When our robot drives sideways under a standing locker, four rollers on its deck run between two steel rails under the locker and centre it. Please design the roller.

Heights are from the deck's top. The roller turns on a fixed upright steel journal, 8 mm across. A shoulder at 9 carries it, and a circlip above 49.3 keeps it on. The rails' faces are 380 mm apart, and the journals' axes 352 mm apart across them. With the deck lowered, the rails' lower edge is at 35; raised, it is at 15. The rollers must touch the rails in both positions, yet leave a little play, because cones do the last centring.

Side load is about 50 N, at walking pace and a few metres a day. No grease, since the floor below is a hospital's. 800 a year.

From journal to rail there are (380 − 352) / 2 = 14 mm. A 25 mm roller leaves 1.5 mm a side, enough to drive in without rubbing on both rails.

It is 40 mm long and fills the journal with 0.3 mm of end play. Its top reaches 49 and its full diameter 47, below the chamfer, so it touches the lowered rail over 12 mm. A short roller at the shoulder would miss that rail.

Acetal runs dry on steel, so the 8.2 mm bore is the bearing itself: 50 N over the 8 × 12 mm that lie behind this contact is 0.52 MPa. There is no bush and no ball bearing to replace.

It is a plain round piece, turned from rod, drilled and parted off, with a 2 mm chamfer at the top edge. At 800 a year that needs no mould.

The model, in CadQuery:

```python
"""Guide roller. z = 0 is its lower end, on the journal's shoulder, 9 above the deck's top."""

import cadquery as cq

ROLLER_D = 25
ROLLER_H = 40
ROLLER_BORE = 8.2

result = (
    cq.Workplane("XY")
    .circle(ROLLER_D / 2)
    .extrude(ROLLER_H)
    .faces(">Z")
    .edges()
    .chamfer(2)
    .faces(">Z")
    .workplane(origin=(0, 0, ROLLER_H))
    .hole(ROLLER_BORE)
)
```
